Sixteen of these per drone, 1,600 a year: the pin on which a folding propeller blade turns.

Datum is the yoke's face. The yoke has a seat 8.00 mm across and 3 mm deep below it. A bridge, whose face is 7.3 mm above, has the same seat 2.5 mm deep. Between them lie the blade's bronze bush, 8.02 mm bore and 6 mm long, and two 0.5 mm washers. An M4 screw runs through the middle and draws yoke and bridge together, but the blade must stay free to turn.

At full speed the blade pulls sideways with 2.4 kN, shared about equally by both seats. When stowed it swings by hand. Spray, salts and rinse water get in, and nobody will grease it.

The screw must not pinch the blade, so the pin itself takes the clamping. At 12.8 mm it fills both seats and the gap, and holds the faces 7.3 mm apart whatever the screw's torque.

I turn it from 303 stainless, which machines well in this number, needs no plating and runs against bronze without grease. The outside is 7.96 mm, a slide fit in seats and bush. The 4.2 mm bore clears the M4 screw, so the screw carries no side load.

That leaves 36 mm² of steel. Each end takes 1.2 kN, or 33 MPa in shear. The blade's pull, spread over its 6 mm bush, bends the pin with about 1,200 × (5 − 1.5) = 4,200 N mm, or 92 MPa. Both are well below yield. The 0.3 mm chamfers help it into the seats.

CAD program (CadQuery, mm):

```python
"""Blade pivot. Sits in both yoke and bridge and takes the blade's pull in double shear; the screw through it only clamps.
z = 0 is its end on the floor of the yoke's seat, 3 mm below the yoke's face; z points to the bridge."""

import cadquery as cq

SLIP = 0.04
PIVOT_D = 8
SHIM_T = 0.5
ROOT_T = 6
PIVOT_SEATS = (3, 2.5)
BLADE_PLAY = 0.3
BLADE_GAP = ROOT_T + 2 * SHIM_T + BLADE_PLAY
PIVOT_L = BLADE_GAP + sum(PIVOT_SEATS)

PIVOT_BORE, PIVOT_EDGE, PIVOT_SHAFT_R = 4.2, 0.3, (PIVOT_D - SLIP) / 2

pivot = (
    cq.Workplane("XY")
    .circle(PIVOT_SHAFT_R)
    .extrude(PIVOT_L)
    .faces("<Z or >Z")
    .edges()
    .chamfer(PIVOT_EDGE)
    .cut(cq.Workplane("XY").circle(PIVOT_BORE / 2).extrude(PIVOT_L))
)

result = pivot
```
